- Links three things in a clamp's moving jaw: a rail carriage above, a cylinder rod behind and a gripping finger in front.
- Datum: the cylinder's axis, at the end face of the rod's 30 mm coupler; x forward, z up.
- Carriage: flat underside at z 76, four M6 threads at x −63 and −13, 35 mm apart across.
- Coupler: held by an M10 screw along the axis, put in from the front.
- Finger: 50 mm wide, held by four M8 screws from the front, 28 mm apart across and 48 mm in height, centred on the axis.
- The rod pushes with 1,870 N. The part pushes back 85 mm below the axis, and half its weight, 390 N, hangs about 53 mm ahead of the datum.
- With the jaw open, the cylinder's square body fills the space behind x −38, up to z 38.
- The gripper should stay light. 150 a year.

Push and reaction are 85 mm apart, so the slide carries 159 N m up to the carriage, and the part's weight adds about 26. An angle is the shortest path: a 20 mm leg behind the finger and an 18 mm arm under the carriage, both 50 mm wide like the finger.

The weakest section is the arm at its front pair of screws: 185 N m over 37 × 18 mm gives about 93 MPa. Aluminium 7075-T6 has ample strength for that at a third of steel's weight, and the M8 threads for the finger run through the leg's full 20 mm.

It's milled from one block, as a welded angle would need machining on the same faces anyway. The inside corner has a 6.5 mm radius, which stays 1.5 mm clear of the M6 screw heads. The arm's underside is at z 58, so it and the heads pass over the cylinder.

CAD program (build123d, mm):

```python
"""Jaw slide. An angle under the carriage; the origin is on the clamp's axis, where the rod meets it."""

import math
from build123d import *

CLEAR = {4: 4.5, 5: 5.5, 6: 6.6, 8: 9, 10: 11, 12: 13.5, 16: 18}
COMPACT_DEAD = 49
COMPACT_WH = 8
CLAMP_STROKE = 80
CLAMP_Z = -115
CYLINDER_X = -142
COUPLER_L = 30
RAIL_Z = 1
CARRIAGE_X = -13
CARRIAGE_H = 40
CARRIAGE_SCREWS = [(x, y) for x in (-25, 25) for y in (-17.5, 17.5)]
SLIDE_T, SLIDE_BACK, SLIDE_LEG, SLIDE_R = 18, -35, 20, 6.5
FINGER_W = 50
FINGER_UP = 35
FINGER_SCREWS = [(x, y) for x in (-14, 14) for y in (-24, 24)]
DOWN = (Align.CENTER, Align.CENTER, Align.MAX)


def sin(degrees):
    return math.sin(math.radians(degrees))


def cos(degrees):
    return math.cos(math.radians(degrees))


def turned(points, angle, shift=0):
    """Points moved along x by shift, then turned about the origin."""
    return [((x + shift) * cos(angle) - y * sin(angle), (x + shift) * sin(angle) + y * cos(angle)) for x, y in points]


LEG_X = CYLINDER_X + COMPACT_DEAD + CLAMP_STROKE + COMPACT_WH + COUPLER_L  # where the rod's coupler meets the slide


def sink(d, depth):
    """A hole from each current place into its -z."""
    Cylinder(d / 2, depth, align=DOWN, mode=Mode.SUBTRACT)


def on_top(points, z):
    return Locations(*[(x, y, z) for x, y in points])


def facing(at, way):
    """A place whose z points the given way."""
    return Location(Plane(origin=at, z_dir=way))


top = RAIL_Z - CARRIAGE_H - CLAMP_Z
back = CARRIAGE_X - LEG_X + SLIDE_BACK
with BuildPart() as slide:
    with BuildSketch(Plane.XZ) as outline:
        Polygon((back, top), (back, top - SLIDE_T), (0, top - SLIDE_T), (0, -FINGER_UP), (SLIDE_LEG, -FINGER_UP), (SLIDE_LEG, top), align=None)
        fillet([v for v in outline.vertices() if abs(v.X) < 0.01 and v.Y > 0], SLIDE_R)
    extrude(amount=FINGER_W / 2, both=True)
    with on_top(turned(CARRIAGE_SCREWS, 0, CARRIAGE_X - LEG_X), top):
        sink(CLEAR[6], SLIDE_T)
    with Locations(*[facing((SLIDE_LEG, y, z), (1, 0, 0)) for y, z in FINGER_SCREWS]):
        sink(8, SLIDE_LEG)
    with Locations(facing((SLIDE_LEG, 0, 0), (1, 0, 0))):
        sink(CLEAR[10], SLIDE_LEG)

result = slide.part
```
